- Works inside a 22 mm rail bore: pulled by a rod, it squeezes a rubber sleeve that grips the rail.
- Datum: the face that presses on the sleeve. Positive is toward the fixed plug.
- The clamped sleeve reaches from 0 to +12 mm. Its free bore is 16.2 mm, and it needs backing from inside.
- The plug's own 16.5 mm backing land ends at +9.5 mm. An 8 mm guide bore runs on from there to +16 mm.
- The M4 rod comes through that guide, rocks about 2°, and ends at −7.8 mm.
- On the rod sit five disc springs (12.5 mm outside, 3.15 mm high together when loaded), a 9 mm washer and a 7 mm A/F nut 5 mm high.
- Pull: 260 N, at most 320 N. The expander backs off about 1.2 mm when released.
- 20,000 a year, outdoors.

Every surface is round and on one axis, so the expander is turned from 6061-T6 and anodised.

The head is 21.76 mm across. That leaves 0.12 mm per side in the rail, too little for the rubber to squeeze past. A 16.5 mm land reaches 8.3 mm under the sleeve and stops 1.2 mm short of the plug's land, so the two never meet before the sleeve is tight. A 7.95 mm spigot runs on to 15.5 mm and keeps the head square in the guide.

Springs, washer and nut take up 9 mm, so they go into a recess 12.7 mm wide and 13 mm deep, which also hides the rod's end. It leaves a 1.9 mm wall under the land.

The rod passes a 4.2 mm hole only 3 mm long. Beyond it the bore opens to 5.3 mm, which gives the rod room to rock. The head's outer edge is rounded by 2 mm to lead it into the rail.

CAD program (CadQuery, mm):

```python
"""Expander. Its head squeezes the sleeve, its land backs the rubber, and its recess holds the disc springs and the nut."""

import cadquery as cq

SEAT_D = 21.8
PLUG_PLAY = 0.04
LAND_D, LAND_LENGTH, LAND_GAP, GUIDE_D, GUIDE_PLAY = 16.5, 2.5, 1.2, 8, 0.05
SLEEVE_FITTED = 12
EXPANDER_HEAD, EXPANDER_EDGE_R, EXPANDER_SPIGOT, EXPANDER_RECESS_D, EXPANDER_RECESS = 8, 2, 15.5, 12.7, 13
DRAW_HOLE_D = 4.2
DRAW_HOLE_LENGTH = 3
SWING_HOLE_D = 5.3
PLUG_D = SEAT_D - PLUG_PLAY
EXPANDER_LAND = SLEEVE_FITTED - LAND_LENGTH - LAND_GAP


def turned(points):
    """A solid of revolution about Z through the points (radius, z)."""
    return cq.Workplane("XZ").polyline(points).close().revolve(360, (0, 0, 0), (0, 1, 0))


spigot, recess, seat = (GUIDE_D - GUIDE_PLAY) / 2, EXPANDER_RECESS_D / 2, EXPANDER_RECESS - EXPANDER_HEAD
expander = (
    turned([(recess + 0.4, -EXPANDER_HEAD), (PLUG_D / 2, -EXPANDER_HEAD), (PLUG_D / 2, 0), (LAND_D / 2, 0), (LAND_D / 2, EXPANDER_LAND - 0.4),
            (LAND_D / 2 - 0.4, EXPANDER_LAND), (spigot, EXPANDER_LAND), (spigot, EXPANDER_SPIGOT - 0.5), (spigot - 0.5, EXPANDER_SPIGOT),
            (SWING_HOLE_D / 2, EXPANDER_SPIGOT), (SWING_HOLE_D / 2, seat + DRAW_HOLE_LENGTH), (DRAW_HOLE_D / 2, seat + DRAW_HOLE_LENGTH),
            (DRAW_HOLE_D / 2, seat), (recess, seat), (recess, 0.4 - EXPANDER_HEAD)])
    .faces("<Z")
    .edges(cq.selectors.RadiusNthSelector(-1))
    .fillet(EXPANDER_EDGE_R)
)

result = expander
```
